- Belt pulley for the side brushes of a small floor robot. The same piece sits at both ends of each belt.
- Datum: the shoulder it rests on, heights upward.
- Below, it takes a hexagon 4.54 across flats and up to 3.2 high.
- At the driving end a fixed 2 mm pin runs up through it, and a stationary boss stands at height 4.6.
- At the brush end a 2.3 mm pan-head screw clamps it from above.
- Nothing may reach beyond 9 mm from the axis.
- Belt: round rubber, 1.5 thick, 46 inside when free. The centres are 63.2 apart. Stretched by 10%, it pulls with about 0.8 N a strand.
- It must carry 3.5 mN m at 135 rpm, and slip before 10 mN m when hair stops the brush.
- Four in each robot, 800,000 a year.

The belt's free length settles the radius. Its middle line is π x 47.5 = 149 mm, and 10% more is 164. Two spans of 63.2 leave 38 mm for the two half turns, so the belt runs at radius 6. The two strands together can then pass at most 2 x 0.8 x 6 = 9.6 mN m, which is the slip limit asked for.

A plain round groove might not hold 3.5 mN m at so light a tension. I use a 40° V, in which the belt wedges between the flanks and stays 0.5 mm clear of the root.

The piece is 14 across and 4.4 high, leaving 0.2 under the fixed boss. The hexagon socket, 4.5 across flats, is a light press and opens with a lead-in. Above it a roof of 1.2 with a 2.7 hole passes the pin at one end and takes the screw head at the other. It is acetal, with two slides for the groove.

The model, in build123d:

```python
"""Pulley."""

from math import cos, radians, sin, sqrt, tan
from build123d import *

DRAFT = 1.0
FINE = 0.5
CLEAR_D = 2.7
PULLEY_R = 7
PULLEY_H = 4.4
BELT_R = 6
BELT_D = 1.5
HEX_AF = 4.5
HEX_L = 3.2
GROOVE_ANGLE, GROOVE_R = 40, 4.7  # the belt wedges between the flanks, clear of the root
UP = (0, 0, 1)
STANDING = (Align.CENTER, Align.CENTER, Align.MIN)
CUT = Mode.SUBTRACT


def polar(r, angle, about=(0, 0)):
    return about[0] + r * cos(radians(angle)), about[1] + r * sin(radians(angle))


def lean(height, angle=DRAFT):
    return height * tan(radians(angle))


def profile(points, plane=Plane.XZ):
    """A closed outline through (u, v) or (u, v, corner radius)."""
    with BuildSketch() as sketch:
        Polygon(*[p[:2] for p in points], align=None)
        for p in points:
            if len(p) > 2 and p[2] > 0:
                fillet(sketch.vertices().sort_by_distance((*p[:2], 0))[0], p[2])
    return plane * sketch.sketch


def post(d, z0, z1, draft=FINE, mode=Mode.ADD):
    """A round boss or cored hole of diameter d at z0, narrowing toward z1."""
    radii = [d / 2, d / 2 - lean(abs(z1 - z0), draft)][::1 if z1 > z0 else -1]
    with Locations((0, 0, min(z0, z1))):
        if draft:
            return Cone(*radii, abs(z1 - z0), align=STANDING, mode=mode)
        return Cylinder(d / 2, abs(z1 - z0), align=STANDING, mode=mode)


def spin(points, at=(0, 0), mode=Mode.ADD):
    """An (r, z) profile revolved about the upright axis through at."""
    return revolve(Pos(*at) * profile(points), Axis((*at, 0), UP), mode=mode)


def hexagon(across, z):
    return Pos(0, 0, z) * profile([polar(across / sqrt(3), a) for a in range(0, 360, 60)], Plane.XY)


middle, root = PULLEY_H / 2, GROOVE_R
low, wide = (BELT_D / 2 / cos(radians(GROOVE_ANGLE / 2)) + lean(r - BELT_R, GROOVE_ANGLE / 2) for r in (root, PULLEY_R))
with BuildPart() as pulley:
    spin([(0, 0), (PULLEY_R, 0), (PULLEY_R, middle - wide), (root, middle - low), (root, middle + low), (PULLEY_R, middle + wide),
          (PULLEY_R, PULLEY_H), (0, PULLEY_H)])
    extrude(hexagon(HEX_AF, 0), HEX_L, dir=UP, mode=CUT)
    loft([hexagon(HEX_AF + 0.6, 0), hexagon(HEX_AF, 0.3)], ruled=True, mode=CUT)
    post(CLEAR_D, 0, PULLEY_H, 0, CUT)

result = pulley.part
```
